- Carries a camera head on the roof of a robotic mower and covers the head's cable.
- Datum: middle of the head's flat back; x forward, z up, mm.
- Head: its back, at x = 0, is 110 wide, from z = -22 to 23. Two round sockets, 8.7 across and 10 deep, open in it at y = ±30, z = 4. Screws of 4.2 come through them from the front.
- Roof: a flat seat at z = -13 with screw holes at x = -66 and -24, y = ±22, for 4.2 screws from below. Round it the roof is a shallow gable: ridge at z = -18 where x = -115 and z = -21 where x = -24, about 10 lower at y = ±50.
- Cable: 5 across, rising through a 12 mm hole in the roof at x = -30 and entering the head through another at y = 0, z = 4.
- A branch may push the head back with 80 N at z = 10.
- Sun and rain. 10,000 a year.

A hollow cap does both jobs. It is moulded in ASA, which stands the sun unpainted, with walls of 2.5 mm; only the front thickens upward, to 3.3 mm, as draft for the core. The hollow's top and its bevel run parallel to the outside. An outline merely drawn 2.5 mm lower, with its front end 3.3 mm further back, would leave a top that thins from 2.3 mm at the rear to 1.4 mm near the head, and to 1.0 mm under its two dimples, while the bevel would be 3.9 mm thick and could sink. Under the dimples, which are 0.8 mm deep, 1.7 mm remains, which ASA still fills over spots so small.

From the cap's top four bosses of 8.4 mm come down to the flat seat at z = -13. The branch's 80 N acts 23 mm above it; over screw rows 42 mm apart that is 44 N, or 22 N per screw. The skirt follows the gable and stops 0.2 mm short of it, so the bosses carry the load and not the thin edge.

The front stands square to meet the head. Two bosses reach 10 mm forward into its sockets. They place the head and carry its weight, while the screws only clamp. A hole of 24 mm between them lets the cable through with room to bend.

Behind a short bevel, which rises 3 mm from the head, the top falls to the rear, so twigs that pass over the head slide off, and the rear corners are rounded by 22 mm. The sides lean in by 3 degrees for the mould; a slide forms the front with its two bosses.

The model, in build123d:

```python
"""Pod fairing, about the middle of the head's back. ROOF is in the mower's own frame; POD places the head's back there, tipped 6 degrees nose down."""

from functools import cache
from math import atan2, degrees, radians, tan
from build123d import *

THIN = 2.5
FINE_DRAFT = 0.5
BOSS_D = 8.4
PILOT_D = 3.3
ROOF_Y = (0, 110, 220)
ROOF = [(-135, 246, 218, 188), (-45, 249, 221, 184), (45, 252, 223, 177), (135, 255, 224, 171),
        (225, 250, 220, 169), (315, 238, 212, 165), (405, 216, 198, 160), (495, 180, 173, 150)]  # x, then the heights at ROOF_Y
POD = Location((341, 0, 256), (0, 6, 0))
FAIRING_L, FAIRING_REAR_Y, FAIRING_FRONT_Y, FAIRING_R, FAIRING_LEAN, FAIRING_FOOT = 93, 46, 56, 22, 3, -34
FAIRING_REAR_Z, FAIRING_FRONT_Z = -2, 27
PLINTH_Z = -13
FAIRING_SCREWS = [(x, s * 22) for x in (-66, -24) for s in (1, -1)]
POD_LEAD_D = 12
POD_LEAD_Z = 4
DIMPLE_X, DIMPLE_Y, DIMPLE_D = -42, 37, 6
HEAD_TOP = 24
HEAD_SCREWS, HEAD_BOSS_L = [(s * 30, POD_LEAD_Z) for s in (1, -1)], 10


def slope(angle):
    return tan(radians(angle))


def pin(d, z0, z1, draft=0.0):
    """A round boss or core about Z, d across at z0, that narrows by its draft on the way to z1."""
    way = Plane((0, 0, z0), x_dir=(1, 0, 0), z_dir=(0, 0, 1 if z1 > z0 else -1))
    if not draft:
        return Solid.make_cylinder(d / 2, abs(z1 - z0), way)
    return Solid.make_cone(d / 2, d / 2 - abs(z1 - z0) * slope(draft), abs(z1 - z0), way)


def boss(d, tip, root, draft=FINE_DRAFT):
    """A round boss that is d across at its tip and grows toward its root."""
    return pin(d, tip, root, -draft)


def pilot(mouth, end, d=PILOT_D):
    """The cored hole for a thread-forming screw."""
    return pin(d + 0.1, mouth, end, FINE_DRAFT)


def outline(corners):
    """A face in XY through corners (x, y) or (x, y, radius)."""
    clockwise = sum(a[0] * b[1] - a[1] * b[0] for a, b in zip(corners, [*corners[1:], corners[0]])) < 0
    face = Face(Wire.make_polygon([c[:2] for c in (corners[::-1] if clockwise else corners)]))
    for x, y, r in (c for c in corners if len(c) > 2 and c[2]):
        face = face.fillet_2d(r, [face.vertices().sort_by_distance((x, y, 0))[0]])
    return face


def both_sides(corners):
    """The corners of a left half, followed by those of the right half."""
    return [*corners, *((c[0], -c[1], *c[2:]) for c in reversed(corners))]


def grown(face, by):
    return Face(face.outer_wire().offset_2d(by, kind=Kind.INTERSECTION)) if by else face


def prism(face, z0, z1, draft=0.0):
    """The face, laid at z0 and drawn to z1; its sides lean in by the draft."""
    solid = Solid.extrude(Pos(0, 0, z0) * face, (0, 0, z1 - z0))
    sides = [f for f in solid.faces() if abs(f.normal_at().Z) < 0.5]
    return solid.draft(sides, Plane((0, 0, z0), z_dir=(0, 0, z1 - z0)), draft) if draft else solid


def across(face, reach=300):
    """A side view (x, z), drawn right through along Y."""
    return Solid.extrude(Plane.XZ.offset(-reach) * face, (0, -2 * reach, 0))


@cache
def under_roof(drop=0):
    """All that lies under the gabled roof, or so far below it."""
    sections = []
    for x, *heights in ROOF:
        left, right = ([Vector(x, s * y, z - drop) for y, z in zip(ROOF_Y, heights)] for s in (1, -1))
        foot = [left[-1], Vector(x, ROOF_Y[-1], 0), Vector(x, -ROOF_Y[-1], 0), right[-1]]
        sections.append(Wire([Edge.make_spline(left), *(Edge.make_line(a, b) for a, b in zip(foot, foot[1:])), Edge.make_spline(right[::-1])]))
    return Solid.make_loft(sections)


@cache
def fairing_body(less=0):
    """The fairing as a solid; its front, where the head seats, stands square."""
    plan = outline(both_sides([(-FAIRING_L, FAIRING_REAR_Y, FAIRING_R), (20, FAIRING_FRONT_Y + 2)]))
    rise = (FAIRING_FRONT_Z - FAIRING_REAR_Z) / FAIRING_L
    # The factors of less keep the hollow's top and bevel parallel to the outside, a full wall under it
    side = [(-FAIRING_L - 5, FAIRING_FOOT), (-FAIRING_L - 5, FAIRING_REAR_Z - 5 * rise - 1.05 * less), (-4 - 0.17 * less, FAIRING_FRONT_Z - 4 * rise - 1.1 * less), (-1.3 * less, HEAD_TOP - 1 - 0.32 * less), (-less, FAIRING_FOOT)]
    with BuildPart() as body:
        add(prism(grown(plan, -less), FAIRING_FOOT, FAIRING_FRONT_Z + 5, FAIRING_LEAN))
        add(across(outline(side)), mode=Mode.INTERSECT)
        if not less:
            fillet([e for e in body.faces().sort_by(SortBy.AREA).filter_by(lambda f: f.normal_at().Z > 0.9)[-1].edges() if e.center().X < -8], 1.5)
    return body.part


rise = degrees(atan2(FAIRING_FRONT_Z - FAIRING_REAR_Z, FAIRING_L))
with BuildPart() as inside:
    with Locations(*FAIRING_SCREWS):
        add(boss(BOSS_D, PLINTH_Z, FAIRING_FRONT_Z))
        add(pilot(PLINTH_Z, FAIRING_FRONT_Z), mode=Mode.SUBTRACT)
with BuildPart() as fairing:
    add(fairing_body())
    add(fairing_body(THIN) - inside.part, mode=Mode.SUBTRACT)
    add(POD.inverse() * under_roof(-0.2), mode=Mode.SUBTRACT)
    with Locations(*[Location((DIMPLE_X, s * DIMPLE_Y, FAIRING_FRONT_Z + DIMPLE_X * slope(rise)), (0, -rise, 0)) for s in (1, -1)]):
        add(boss(DIMPLE_D - 1, -0.8, 1, 30), mode=Mode.SUBTRACT)
    for y, z in HEAD_SCREWS:
        add(Plane.YZ * Pos(y, z) * boss(BOSS_D, HEAD_BOSS_L, 0))
        add(Plane.YZ * Pos(y, z) * pilot(HEAD_BOSS_L, -2 * THIN), mode=Mode.SUBTRACT)
    add(Plane.YZ * Pos(0, POD_LEAD_Z) * pin(2 * POD_LEAD_D, -2 * THIN, 0), mode=Mode.SUBTRACT)

result = fairing.part
```
